- A small robot's head: houses the nodding motor and a camera, and takes a window in front and a lid on top.
- Datum: the nodding axis at the head's middle; x to the robot's left, y backward.
- Motor: output toward the right; ears seat at x = 3.7, with holes at y = −8.5 and 19.5. Case 23 × 12 mm, from y = −6 to 17. Its 15 mm output disc bolts to a neck bracket on the right, and needs a screwdriver from that side.
- Camera: board 28 × 20 × 1.2 mm, front face at y = −15.2, centred 1.5 mm up. The 8 mm lens is at x = −8.
- Window: two screws on the centre line, 1.8 and 7 mm up.
- Lid: 12 mm up, with screws at x = ±24, y = −12 and x = ±20.5, y = 13.
- It nods 30° each way over the neck, which also turns it 60° each way about the upright line through the datum. Under it, fixed to the chest, are the neck's motor (case 12 mm wide, top 21 mm below the nodding axis, reaching 17 mm to the left of that line) and two shoulder motors (tops 19 mm below the axis, starting 15 mm behind the line).
- Two a year; falls happen.

The head is mostly mountings for other things, at odd places inside a thin hood. Powder-printed PA12 forms them in one piece, and the open underside lets the loose powder out.

The hood is 56 × 48 × 24 mm with 1.6 mm walls and faceted corners. Inside:

- two blocks seat the motor's ears;
- two grooved guides take the camera board, which slides in from above before the lid goes on. The groove is 1.5 mm for a 1.2 mm board;
- four bosses hold the lid, and a rib behind the front wall gives the window's screws 6 mm of depth.

All screws cut their own thread in 1.7 mm pilots.

The neck sets the openings. The right side has a 16 mm hole for the output disc, with cut-outs for the screwdriver. The lower rear edge is cut away on a slope, so that the head can tip back.

Forward, it needs a taller neck than the brief's. At 30° the front edge drops to 12 cos 30° + 24 sin 30° = 22.4 mm below the axis, and the window a little lower. With the head turned about 30° or more to the left, that edge runs 1.4 mm into the neck motor's case; at full turn to either side, a front corner also touches a shoulder motor. Trimming the hood wouldn't do, as the window would still strike. So the neck bracket's designer is asked to make the bracket 2.5 mm taller before the head goes on. That puts the neck motor's top 23.5 mm below the axis, which leaves about 1 mm under the window, and clears the shoulder motors too. The hood keeps its shape, and the model below is of the hood alone.

The model, in build123d:

```python
"""Head shell. A faceted hood, open below and cut away behind so that it can tilt."""

from types import SimpleNamespace
from build123d import *

M2, M3 = 2, 3
TAPPING_PILOT = 1.7
LEG_SERVO = SimpleNamespace(  # standard 40 x 20 footprint, ear holes of 4.4 on 48 x 10, 25-tooth spline
    length=40, width=20, axis=10, up=9, down=20, ear=7, ear_t=2.5, hole=4, eyelet=4.4, across=(-5, 5), boss=13, boss_h=1.2, gear=10,
    spline=5.9, teeth=25, screw=M3, face=14.5, floor=1.2, horn=20, horn_t=2.5, hub=9, hub_h=3.5, circle=14, pilot=6.2)
SMALL_SERVO = SimpleNamespace(  # micro footprint, ear holes 28 apart, 21-tooth spline
    length=23, width=12, axis=6, up=6, down=16, ear=4.5, ear_t=2, hole=2.5, eyelet=2.3, across=(0,), boss=11, boss_h=2.5, gear=5.6,
    spline=4.8, teeth=21, screw=M2, face=12, floor=1, horn=15, horn_t=2, hub=6.8, hub_h=3, circle=10, pilot=4.6)
for _servo in (LEG_SERVO, SMALL_SERVO):
    _servo.tail = _servo.length - _servo.axis
    _servo.near, _servo.far = _servo.axis + _servo.hole, _servo.tail + _servo.hole
    _servo.holes = [(x, y) for x in (_servo.near, -_servo.far) for y in _servo.across]
PLAY = 0.3  # round a servo's case in its window
NECK_LEG_X = -8.3
HEAD = SimpleNamespace(half=28, deep=24, high=12, facet=10, back_facet=12.5, wall=1.6, boss=5.6)
HEAD_SCREWS = [(side * x, y) for side in (1, -1) for x, y in ((24, -12), (20.5, 13))]
VISOR = SimpleNamespace(half=17.5, top=11, t=2, screws=(7, 1.8))
CAMERA = SimpleNamespace(  # serial JPEG module on a 28 x 20 board
    wide=28, high=20, t=1.2, y=-15.2, z=1.5, lens_x=-8, holder=10, holder_h=4, lens=8, lens_h=7, socket=(7, 4, 3), socket_at=(-3, 4), guide=1.2)


def outline(corners, radius=0):
    """A face through corners (u, v), all rounded by radius, or (u, v, own radius)."""
    with BuildSketch() as face:
        Polygon(*[corner[:2] for corner in corners], align=None)
        for u, v, *own in corners:
            if round_by := (own[0] if own else radius):
                fillet(face.vertices().sort_by_distance((u, v, 0))[0], round_by)
    return face.sketch


def both_sides(corners):
    """The corners of one half of an outline, followed by their mirror images in u."""
    return [*corners, *[(-u, *rest) for u, *rest in reversed(corners)]]


def facing(point, z, x=None):
    """A place at point with its z, and its x if that matters, along the given ways."""
    return Location(Plane(point, x or ((1, 0, 0) if abs(z[0]) < 0.9 else (0, 1, 0)), z))


IN = (-1, 0, 0)
FRONT = (0, -1, 0)
UNDER = (Align.CENTER, Align.CENTER, Align.MAX)
TILT_EARS_X = NECK_LEG_X + SMALL_SERVO.face


def head_plan(inset=0):
    half, deep, front, back = HEAD.half - inset, HEAD.deep - inset, HEAD.facet - 0.6 * inset, HEAD.back_facet - 0.6 * inset
    return outline(both_sides([(half - front, -deep), (half, front - deep), (half, deep - back), (half - back, deep)]), 3 - inset)


servo, head, camera = SMALL_SERVO, HEAD, CAMERA
inside, ledge, brow = head.half - head.wall, camera.z - camera.high / 2, head.wall / 2 - head.deep
with BuildPart() as shell:
    with BuildSketch():
        add(head_plan())
        add(head_plan(head.wall), mode=Mode.SUBTRACT)
    extrude(amount=head.high, both=True)
    with Locations(*[(x, y, head.high) for x, y in HEAD_SCREWS]):
        Cylinder(3, head.boss, align=UNDER)
    with BuildSketch(Plane.XY.offset(-servo.width / 2 + 1)):  # seats of the tilt servo's ears
        add(outline([(TILT_EARS_X, -servo.axis - PLAY), (TILT_EARS_X, -13.5), (inside + 0.5, -13.5), (inside + 0.5, -11), (11, -11), (11, -servo.axis - PLAY)]))
        add(outline([(TILT_EARS_X, servo.tail + PLAY), (11, servo.tail + PLAY), (11, head.deep - 1), (TILT_EARS_X, head.deep - 1)]))
    extrude(amount=servo.width - 2)
    with BuildSketch(Plane.XZ.offset(head.deep)):  # for the visor's screws
        SlotCenterPoint((0, sum(VISOR.screws) / 2), (0, VISOR.screws[0]), 5)
    extrude(amount=-7.5)
    with BuildSketch(Plane.XY.offset(ledge - head.wall)):  # guides for the camera's board
        for side in (1, -1):
            near, far, back = side * (camera.wide / 2 - camera.guide / 2), side * (camera.wide / 2 + head.wall), camera.y + camera.t + PLAY + camera.guide
            add(outline([(near, brow), (far, brow), (far, back), (near, back)]))
    extrude(amount=camera.high)
    with Locations((0, camera.y, ledge)):
        Box(camera.wide + PLAY, camera.t + PLAY, camera.high, align=(Align.CENTER, Align.MIN, Align.MIN), mode=Mode.SUBTRACT)
    with Locations(facing((camera.lens_x, -head.deep, camera.z), FRONT)):
        Hole(camera.lens / 2, head.wall)
    with Locations(*[facing((0, -head.deep, z), FRONT) for z in VISOR.screws]):
        Hole(TAPPING_PILOT / 2, 6)
    with Locations(*[facing((TILT_EARS_X, -along, 0), IN) for along, _ in servo.holes]):
        Hole(TAPPING_PILOT / 2, 8)
    with Locations(*[(x, y, head.high) for x, y in HEAD_SCREWS]):
        Hole(TAPPING_PILOT / 2, head.boss)
    with BuildSketch(Plane.YZ):
        Polygon((4, -head.high), (head.deep, -head.high), (head.deep, -5), align=None)
    extrude(amount=head.half, both=True, mode=Mode.SUBTRACT)
    with BuildSketch(Plane.YZ.offset(-head.half)):  # for the horn and the screwdriver
        Circle(servo.horn / 2 + 0.5)
        with Locations((-servo.near / 2, 0)):
            SlotCenterToCenter(servo.near, 5)
        with Locations((servo.far, 0)):
            Circle(2.5)
    extrude(amount=head.back_facet + 2, mode=Mode.SUBTRACT)

result = shell.part
```
